Each battery lid on a drone is held down by two aluminium thumb screws, and this part receives one of them under the 2 mm fuselage roof. The screw comes through a 4.5 mm hole. When tight, its M4 thread lies 3 to 7 mm below the roof's underside, with a 3 mm neck above it. On one side the battery opening begins 5.5 mm from the screw's axis. Nobody can hold the part from below while the screw is turned. The battery can pull up with 40 N per screw, and crews change it in the field by hand, many times a day. Make 800 a year.

The part has to stay put without a spanner, so it is a small block bonded under the roof. The screw pulls it up against the laminate, and the glue only resists the fingers' turning. A 10 mm width stays 0.5 mm clear of the opening; 20 mm the other way gives the bond its area and its lever.

The block is 7 mm deep, but only its lower 4 mm are threaded. The upper 3 mm are bored to 4.5 mm. The screw is therefore free after 4 / 0.7, about six turns, where a full thread would take ten. Four millimetres of M4 are ample for 40 N.

Free-cutting brass is milled and tapped quickly, does not rust, and runs against the aluminium screw without seizing.

The part in build123d (millimetres):

```python
"""Carrier nut. Its lower face lies on z = 0; its top, at z = 7, is bonded to the roof's underside."""

from functools import cache
from build123d import *

CLEAR = {3: 3.4, 4: 4.5}
KNOB_THREAD = 4
NUT_L = 20
NUT_W = 10
NUT_T = 7
NUT_THREAD_L = 4
DOWN = (Align.CENTER, Align.CENTER, Align.MAX)


def bore(diameter, depth):
    """A flat-bottomed hole, down from each current location."""
    Cylinder(diameter / 2, depth, align=DOWN, mode=Mode.SUBTRACT)


def holes(points, diameter):
    with Locations(*points):
        Circle(diameter / 2, mode=Mode.SUBTRACT)


@cache
def make_carrier_nut():
    with BuildPart() as nut:
        with BuildSketch():
            RectangleRounded(NUT_W, NUT_L, 2)
            holes([(0, 0)], KNOB_THREAD)
        extrude(amount=NUT_T)
        with Locations((0, 0, NUT_T)):
            bore(CLEAR[KNOB_THREAD], NUT_T - NUT_THREAD_L)
    return nut.part


result = make_carrier_nut()
```
